Under a small walking robot, two leg cases hang from posts at their tops, and this part ties their lower edges together against a pull of about 0.5 N a side. Each case has two plates, 28 to 30 mm and 36 to 38 mm from the robot's centre plane, and every plate has two notches 16.6 mm apart: a 3.1 mm round seat, open downward through a 3.1 mm slot that is set 0.35 mm outward, so that a 0.35 mm lip guards the seat's inner side. The gearbox's flat underside is 1.9 mm above the seats' axes, a child fits and removes the part from below without tools, and 100,000 are needed a year.

Eight notches, in line two by two at the corners of a rectangle, call for four prongs on one flat frame. I mould it in ABS, parted along the prongs' axes. The frame is a cross with two end bars, 2.6 mm thick, so its top stays 0.6 mm below the gearbox.

Only the outer plates need to catch. There a prong is 3 mm thick and must spring 0.3 mm sideways past the lip. At the inner plate it is necked to 2.4 mm, which passes freely and does the bending. Pushing the prong aside 10 mm from the end bar takes about 4 N, so the neck sees 41 N mm / 1.36 mm³ = 30 MPa. That is acceptable for a brief snap.

Beads of 4 mm lie just inside each case's two plates and keep the cases from moving inward or outward. A 4 mm head outside the outer plate takes the pull.

The part in CadQuery (millimetres):

```python
"""Brace. Crossed strut under the gearbox. Each prong bends at its neck to pass the outer plate's lip; its beads sit between the plates, and its head keeps the outer one on."""

import math
import cadquery as cq

PLAY = 0.2  # running clearance, on a diameter or between two faces
CASE_Y, PLATE_IN, PLATE_OUT = 33, 3, 5
NOTCH = (8.3, -13.4)
BRACE_D = 3
BRACE_BAR = 3
BRACE_T = 2.6
BRACE_CROSS_Y = 25
BRACE_END_Y = 39.5
BRACE_BEAD_D = 4
NOTCH_CATCH = 0.3

x, r, bead = NOTCH[0], BRACE_D / 2, BRACE_BEAD_D / 2
neck = r - NOTCH_CATCH
frame = (
    cq.Workplane("XY")
    .pushPoints([(0, -BRACE_CROSS_Y), (0, BRACE_CROSS_Y)])
    .slot2D(2 * x + BRACE_BAR + 1, BRACE_BAR + 1)
    .extrude(BRACE_T / 2, both=True)
)
for side in (-1, 1):
    frame = frame.union(
        cq.Workplane("XY")
        .slot2D(2 * math.hypot(x, BRACE_CROSS_Y) + BRACE_BAR, BRACE_BAR, math.degrees(math.atan2(BRACE_CROSS_Y, side * x)))
        .extrude(BRACE_T / 2, both=True)
    )
frame = frame.union(cq.Workplane("XY").box(2 * BRACE_BAR, 2 * BRACE_BAR, BRACE_T))

near, far, head = CASE_Y - PLATE_IN + PLAY, CASE_Y + PLATE_IN - PLAY, CASE_Y + PLATE_OUT + PLAY
prong = (
    cq.Workplane("XY")
    .polyline([
        (0, BRACE_CROSS_Y), (neck, BRACE_CROSS_Y), (neck, near), (bead, near), (bead, near + 1), (r, near + 1.5), (r, far - 1.5), (bead, far - 1), (bead, far),
        (r, far), (r, head), (bead, head), (bead, BRACE_END_Y - 0.6), (r - 0.3, BRACE_END_Y), (0, BRACE_END_Y),
    ])
    .close()
    .revolve(360, (0, 0, 0), (0, 1, 0))
)

brace = frame
for side in (-1, 1):
    for turn in (0, 180):
        brace = brace.union(prong.rotate((0, 0, 0), (0, 0, 1), turn).translate((side * x, 0, 0)))

result = brace
```
